- Clamps the outer ring of the last bearing in a robot's wrist, and carries the seal in front of it.
- Datum: the wrist's front face, a collar of 110 outside diameter.
- Bearing: outer ring 90, standing 3 mm out of the face. Nothing may touch its inner ring or the flange that turns in it.
- Gasket on the face: 1 mm rubber, to be squeezed by a fifth.
- Screws: eight M4 × 16 on a 100 circle, into threads 7.5 mm deep.
- Shaft seal: 70 × 85 × 8, pressed in from the front.
- A turning ring of 112 diameter begins 18 mm in front of the face.
- Peak tilting load 43 N m; spatter. 400 a year.

Two things must close at once: the bearing has to be clamped hard, and the gasket squeezed by a set amount. So the cap seats on the bearing's outer ring, not on the wrist. Its recess is 2.2 mm deep and the ring stands out 3, which leaves 0.8 mm for the 1 mm gasket.

It is turned from 6061-T6 tube. All its steps are round, and aluminium keeps weight off the end of the arm. It is 16.2 mm long and ends 1 mm short of the turning ring.

In front, an 85 mm bore takes the seal against a small shoulder. The seal sits 2 mm below the cap's face, away from spatter. The screw heads bear 7 mm below the face, and the screws then engage 6 mm of thread. 43 N m puts at most 4 × 43 / (8 × 0.1) = 215 N on one screw, little for an M4.

The part in CadQuery (millimetres):

```python
"""Wrist cap. z runs forward along its axis, and the wrist's front face lies at z = 88."""

import cadquery as cq

CLEAR = {3: 3.4, 4: 4.5, 5: 5.5, 6: 6.6, 8: 9, 10: 11, 12: 13.5, 16: 18}

COLLAR_R = 55
COLLAR_X = 88
CAP_X = 105
J6_BEARING_X = 78

x = J6_BEARING_X + 13
GASKET_T = 1
x0 = COLLAR_X + 0.8 * GASKET_T
WRIST_CAP = [(COLLAR_R, x0), (COLLAR_R, CAP_X - 0.5), (COLLAR_R - 0.5, CAP_X), (43, CAP_X), (42.5, CAP_X - 1), (42.5, x + 4), (41, x + 4), (41, x), (45, x), (45, x0)]

result = (
    cq.Workplane("XZ")
    .polyline(WRIST_CAP)
    .close()
    .revolve(360, (0, 0, 0), (0, 1, 0))
    # screw holes and counterbores
    .copyWorkplane(cq.Workplane("XY", origin=(0, 0, CAP_X)))
    .polarArray(100 / 2, 22.5, 360, 8)
    .cboreHole(CLEAR[4], 7.5, 7)
)
```
